Background: a joint brake drops a 3 mm pin between the spokes of a wheel on the motor shaft. This part holds the pin's solenoid over the wheel.

Datum: the pin's axis on the motor's rear face; x points outward from the shaft.
- Solenoid: M5 × 0.5 nose, 2.5 mm long, shoulder 10 mm across, which must sit at z = 6.
- Wheel: spokes from z = 0.5 to 2.0; it sweeps everything inward of x = 0.2.
- Motor face: M2 threads at x = 4.4, y = ±5.7, and a 2 mm dowel at x = 5.1, y = 0.
- A circuit board lies at z = 7, open only round the solenoid; room outward ends at x = 7.5.
- When the brake catches, a spoke pushes the pin sideways with 40 N at about z = 1.2.

Six joints an arm make 6,000 a year. The pin's place must repeat when the part is refitted.

The solenoid's shoulder height and the 2.5 mm nose fix an arm from z = 3.5 to 6, which passes the spokes with 1.5 mm. All support has to come from outside the wheel, so the arm hangs from a foot on that side.

Both are milled from one 6061-T6 flat bar in two clampings. A bent sheet would hold the thread less squarely. The arm is 7.2 wide, with 1.1 mm round the M5 thread and five pitches of engagement.

The foot is 5.4 wide and 16.8 long, and reaches both screws. Their heads sit at 3.5 beside the arm and end at 5.5, under the board. The dowel hole, 2.02 mm, goes right through and fixes the pin's distance from the shaft; sideways the screw holes leave it about 0.2 mm of play each way. The catch turns the bridge about that dowel with 40 × 5.1 = 204 N mm, or 18 N at each screw.

A hollow of 6 mm radius in the foot clears the thread by 0.1 mm, so that the tap can run through.

CAD program (OpenSCAD, mm):

```openscad
// Brake bridge.

$fn = 96;

eps = 0.01;

CLEARANCE = 2.4;  // M2 screw
PRESS = 0.02;
SOLENOID_THREAD = 5;
BRIDGE_Z = [3.5, 6];
BRIDGE_ARM = 7.2;
BRIDGE_FOOT = 5.4;
BRIDGE_SCREWS = [for (y = [-5.7, 5.7]) [4.4, y]];  // x counts outward from the brake pin
BRIDGE_DOWEL = [5.1, 0];
BRIDGE_DOWEL_D = 2;
BRIDGE_RELIEF = 6;


module holes(points, d, z0, z1) {
    for (point = points)
        translate([point[0], point[1], z0 - eps])
            cylinder(d = d, h = z1 - z0 + 2 * eps);
}

module bridge_foot() {
    difference() {
        hull()
            for (point = BRIDGE_SCREWS)
                translate(point) circle(d = BRIDGE_FOOT);
        translate([SOLENOID_THREAD / 2 + 0.1 - BRIDGE_RELIEF, 0])
            circle(BRIDGE_RELIEF);
    }
}

module bridge_arm() {
    circle(d = BRIDGE_ARM);
    translate([0, -BRIDGE_ARM / 2])
        square([BRIDGE_SCREWS[0][0] + BRIDGE_FOOT / 2, BRIDGE_ARM]);
}

// Dowelled and screwed to the motor's rear face, it holds the solenoid by its nose, just over the wheel's spokes.
module brake_bridge() {
    under = BRIDGE_Z[0];
    top = BRIDGE_Z[1];
    difference() {
        union() {
            linear_extrude(under) bridge_foot();
            translate([0, 0, under]) linear_extrude(top - under) bridge_arm();
        }
        holes([[0, 0]], SOLENOID_THREAD, under, top);
        holes(BRIDGE_SCREWS, CLEARANCE, 0, under);
        holes([BRIDGE_DOWEL], BRIDGE_DOWEL_D + PRESS, 0, top);
    }
}

brake_bridge();
```
